A knob on a mower sets the cutting height through a steep thread that could run back under the cutter's weight. This part helps to hold the chosen setting and gives a click the hand can feel.

Datum: the middle notch, on the top face of a turning plastic flange.

- Nine notches at radius 49.3 mm, 37.5° apart, each 1 mm deep and 3.2 mm wide at the face, with flanks sloping at 32°; they run out through the flange's edge at radius 52.5 mm
- Two fixed bosses above, 5.8 mm in diameter, faces 3.1 mm above the flange, with pilots for 2.9 mm screws; they lie 27.4 and 35.4 mm from the datum along the tangent
- The cutter's weight turns the flange with 76 N mm; friction in the thread and seals resists it too
- The knob must still turn with the fingers
- Inside a sealed hull; 20,000 a year

One strip can be both spring and click nose, so I stamp it from 0.6 mm stainless spring steel 301, 6 mm wide. Two 3 mm holes take the screws.

A flat leaf runs along the tangent and dips to a rounded nose 38.9 mm from its end, over the middle notch. The nose has an outside radius of 3 mm and rests on both flanks of the notch, so there is no rattle. Its end turns up, so it rides over the flange in either direction.

About 24.5 mm of leaf is free beyond the boss, which gives 4.2 N/mm. Climbing out of a notch lifts the nose 0.82 mm from its free position, for 3.4 N. The nose rolls over the notch's edge as it climbs, so the hold peaks part-way, at a lift of 0.52 mm and a slope of 0.49: 4.2 × 0.52 × 0.49 × 49.3 = 53 N mm. Friction must hold the rest of the cutter's 76 N mm, which is to be tested. The bending stress is about 230 MPa, low for this steel.

The model, in build123d:

```python
"""Detent spring, drawn free and the way up it is fitted. x = 0 is its screwed end and z = 0 the leaf's underside; the brief's datum lies at x = 38.9, y = 0, z = -2.5."""

import math
from build123d import *

CORE_DRAFT = 0.5
DETENT_W = 6
DETENT_T = 0.6
DETENT_PATH = [(33, -40, 2.4), (3.2, 80, 2.4), (3, 0, 0)]  # drawn free, its nose overlaps the notch's flanks by 0.3
DETENT_HOLES = (3.5, 11.5)


def tan(degrees):
    return math.tan(math.radians(degrees))


def polar(r, degrees, x=0):
    return x + r * math.cos(math.radians(degrees)), r * math.sin(math.radians(degrees))


def pegs(places, d, z0, z1, draft=CORE_DRAFT):
    """Bosses or cored holes of diameter d at z1, widening toward z0."""
    planes = [Plane((x, y, z0), z_dir=(0, 0, z1 - z0)) for x, y in places]
    return [Solid.make_cone(d / 2 + abs(z1 - z0) * tan(draft), d / 2, abs(z1 - z0), p) if draft else Solid.make_cylinder(d / 2, abs(z1 - z0), p) for p in planes]


def holes(places, d, z0, z1):
    return pegs(places, d, z0, z1, 0)


def bent_strip(path, t, width):
    """A strip that starts along x with its underside at z = 0; each (flat, bend, inside radius) of the path bends it up."""
    point, heading, edges = Vector(0, t / 2), 0, []
    for flat, bend, r in path:
        edges.append(Edge.make_line(point, point := point + Vector(polar(flat, heading))))
        if bend:
            centre = point + Vector(polar(r + t / 2, heading + math.copysign(90, bend)))
            middle, end = (centre + (point - centre).rotate(Axis.Z, a) for a in (bend / 2, bend))
            edges.append(Edge.make_three_point_arc(point, middle, end))
            point, heading = end, heading + bend
    sides = [[e.positions((0, 0.5, 1))[k] + e.tangent_at(k / 2).rotate(Axis.Z, 90) * side * t / 2 for k in range(3)] for side in (-1, 1) for e in edges]
    lines = [Edge.make_three_point_arc(*p) if e.geom_type == GeomType.CIRCLE else Edge.make_line(p[0], p[2]) for p, e in zip(sides, edges * 2)]
    ends = [Edge.make_line(sides[0][0], sides[len(edges)][0]), Edge.make_line(sides[len(edges) - 1][2], sides[-1][2])]
    return Solid.extrude(Plane.XZ.offset(-width / 2) * Face(Wire([*lines, *ends])), (0, -width, 0))


with BuildPart() as spring:
    add(bent_strip(DETENT_PATH, DETENT_T, DETENT_W))
    add(holes([(x, 0) for x in DETENT_HOLES], 3, 0, DETENT_T), mode=Mode.SUBTRACT)

result = spring.part
```
